A 4 inch extraction hose, 101.6 mm inside, has to be clamped to the flat side of a sander's dust hood. The hood's wall is 1.5 mm steel with an 82 mm round opening, and the hose's clamped cuff is 112 mm across and should be able to come right up to the wall. Sanding dust passes through all day, the hose gets tugged when people move it, and 1,500 are made a year.

The hose needs a round, smooth outside and the hood needs a flat ring to join to. A single spun piece of 1.2 mm DC01 has both: a tube 100 mm outside and 35 mm long, with a flange at its root. The hose slides on with 1.6 mm to spare on the diameter before coating, and the length leaves room for the clamp.

The flange turns inward, to the 82 mm of the opening. An outward flange would keep the cuff away from the wall. The bend has a 4 mm inside radius, which suits spinning and leaves no sharp corner for dust.

The ring is welded to the hood round the opening and powder coated. The price of the inward flange is a bore that narrows from 97.6 to 82 mm.

The part in OpenSCAD (millimetres):

```openscad
// Spigot.

$fn = 192;

SPIGOT_D = 100;  // takes a 4 inch hose
SPIGOT_L = 35;
SPIGOT_T = 1.2;
SPIGOT_R = 4;
PORT_D = 82;

ARC_STEPS = 24;

// quarter arc from straight down to straight out, about the bend's centre
function bend(r) = [
    for (i = [0 : ARC_STEPS])
        let (a = -90 + 90 * i / ARC_STEPS)
        [SPIGOT_D / 2 - SPIGOT_R - SPIGOT_T + r * cos(a),
         SPIGOT_R + SPIGOT_T + r * sin(a)]
];

function reversed(points) = [
    for (i = [len(points) - 1 : -1 : 0]) points[i]
];

module spigot() {
    rotate_extrude()
        polygon(concat(
            [[PORT_D / 2, 0]],
            bend(SPIGOT_R + SPIGOT_T),
            [[SPIGOT_D / 2, SPIGOT_L],
             [SPIGOT_D / 2 - SPIGOT_T, SPIGOT_L]],
            reversed(bend(SPIGOT_R)),
            [[PORT_D / 2, SPIGOT_T]]
        ));
}

spigot();
```
